A commode pail, 8 litres or more, hangs under a bath seat and slides out to the front (−y). Datum: its upright axis, at the top of two level 4 mm wires that carry it.

- In plan the wire axes pass (±135, −108), (±132, −23), (±139, 18) and (±86, 133). They can spring apart about 2 mm a side.
- The front way in is 314 mm wide.
- Tubes cross 31 mm above the datum at x = ±114, in rings whose undersides are 28 mm above it at y = ±168; the tub floor is 350 mm below.
- The seat opening above is 214 mm wide and reaches back to y = 107. In front it narrows to a 108 mm gap, which runs out through the seat's front edge at y = −205.
- A lid of 281 mm inside diameter fits over the mouth.
- A carrying bail, from radius 144 to 150.5, has 7.5 mm eyes on an axis 14.6 mm up, each kept on by a 3.5 x 9.5 screw.

Full load 90 N. Urine and cleaners. 30,000 a year.

PP resists urine and cleaners, and injection moulding gives a nearly even wall, 2 to 2.6 mm thick, with all the fittings in one piece.

A ledge of 150 mm radius, turned down as a skirt, rests on the wires where it crosses them, at four points round the axis. At wire height the body's radius is 132 mm. It springs the wires' waist open by 2 mm a side on its way in, then stops where they close in behind.

The body tapers from 109 to 133 mm radius, about 6.6°, so it leaves the mould easily. Up to the ledge it holds 9.2 litres. The rim rises 14 mm above the ledge, 280 mm across to take the lid, and stays under the tubes and their rings.

Two 7 mm trunnions with screw pilots carry the bail; each needs a slide in the mould. A tab on the front of the skirt gives the fingers a hold.

The mouth is 276 mm across, so the front 67 mm of the seat opening lies outside it.

The model, in CadQuery:

```python
"""Pail. The origin is at the middle of its underside, 199 mm below the top of the wires. The rim steps out to the mouth, and drains inward; the ledge round it is turned down as a skirt, which rests on the wires and bulges to a finger tab."""

import math

import cadquery as cq

SIDES = (-1, 1)  # left and right
PAIL_HEIGHT = 222
PAIL_FOOT_R = 109
PAIL_TOP_R = 133
PAIL_WALL = 2
MOUTH_R, RIM_HEIGHT, LEDGE_R, SKIRT_HEIGHT, TAB_R, TAB_ANGLE, TAB_SPAN = 138, 14, 150, 9, 164, -28, 38
RIM_R, LEDGE_Z = MOUTH_R + PAIL_WALL, PAIL_HEIGHT - RIM_HEIGHT
SKIRT_Z = LEDGE_Z - SKIRT_HEIGHT
BAIL_R = 144
BAIL_THICK = 6.5
BAIL_HEIGHT = 11
PIVOT_D = 7
PIVOT_PILOT = 2.7
PILOT_DEPTH = 10.2
PIVOT_X, PIVOT_Z = BAIL_R + BAIL_THICK + 0.5, LEDGE_Z + BAIL_HEIGHT / 2


def turned(*points):
    """A body of revolution about z through (r, z) points."""
    return cq.Workplane("XZ").polyline(points).close().revolve(360, (0, 0, 0), (0, 1, 0))


def at_pivot(body, s):
    """Turn a body's z axis outward and put it at the pivot on side s."""
    return body.rotate((0, 0, 0), (0, 1, 0), 90 * s).translate((s * PIVOT_X, 0, PIVOT_Z))


def circles(*places):
    """Pick the circular edges at the given (r, z) places."""
    return lambda e: e.geomType() == "CIRCLE" and any(
        abs(e.radius() - r) + abs(e.Center().z - z) < 0.01 for r, z in places
    )


def polar(r, angle):
    """The point at radius r, in the direction that is angle degrees from -y."""
    a = math.radians(angle)
    return (r * math.sin(a), -r * math.cos(a))


def drafted(wire, height):
    """A body with 2 degrees of draft, from the wire at SKIRT_Z up to a flat top."""
    body = cq.Workplane("XY").add(wire).toPending().extrude(height + 1, taper=2)
    return body.intersect(cq.Workplane("XY").circle(2 * TAB_R).extrude(SKIRT_Z + height))


w, top, low = PAIL_WALL, PAIL_HEIGHT, LEDGE_Z - PAIL_WALL
step = LEDGE_Z + 0.3 * w

tab_start, tab_end = TAB_ANGLE - TAB_SPAN / 2, TAB_ANGLE + TAB_SPAN / 2
profile = cq.Face.makeFromWires(
    cq.Workplane("XY", origin=(0, 0, SKIRT_Z))
    .moveTo(*polar(LEDGE_R, tab_start))
    .lineTo(*polar(TAB_R, tab_start))
    .threePointArc(polar(TAB_R, TAB_ANGLE), polar(TAB_R, tab_end))
    .lineTo(*polar(LEDGE_R, tab_end))
    .threePointArc(polar(LEDGE_R, TAB_ANGLE + 180), polar(LEDGE_R, tab_start))
    .close()
    .val()
)
outline = profile.fillet2D(2 * w, profile.Vertices()).outerWire()

ledge = (
    drafted(outline, SKIRT_HEIGHT)
    .faces(">Z").edges().fillet(w)
    .cut(drafted(outline.offset2D(-w, "arc")[0], SKIRT_HEIGHT - w))
    .cut(cq.Workplane("XY").circle(RIM_R - w / 2).extrude(PAIL_HEIGHT))
)

pail = (
    turned((0, 0), (PAIL_FOOT_R, 0), (PAIL_TOP_R, low), (RIM_R + w, low), (RIM_R + w, LEDGE_Z), (RIM_R + 0.3, LEDGE_Z), (RIM_R, top),
           (MOUTH_R, top), (MOUTH_R - 0.3, step), (PAIL_TOP_R - w, LEDGE_Z), (PAIL_FOOT_R - w, w), (0, w))
    .edges().filter(circles((PAIL_FOOT_R, 0))).fillet(7)
    .edges().filter(circles((PAIL_FOOT_R - w, w))).fillet(7 - w)
    .edges().filter(circles((PAIL_TOP_R - w, LEDGE_Z), (MOUTH_R - 0.3, step))).fillet(w)
    .edges().filter(circles((RIM_R, top), (MOUTH_R, top), (PAIL_TOP_R, low), (RIM_R + 0.3, LEDGE_Z))).fillet(w / 4)
    .union(ledge)
)

# trunnions for the bail
root = RIM_R - w / 4 - PIVOT_X
trunnion = turned((0, 0), (PIVOT_D / 2 - 0.15, 0), (PIVOT_D / 2, root), (0, root))
pilot = turned((0, 0), (PIVOT_PILOT / 2 + 0.05, 0), (PIVOT_PILOT / 2 - 0.05, -PILOT_DEPTH), (0, -PILOT_DEPTH))
for s in SIDES:
    pail = pail.union(at_pivot(trunnion, s)).cut(at_pivot(pilot, s))

result = pail
```
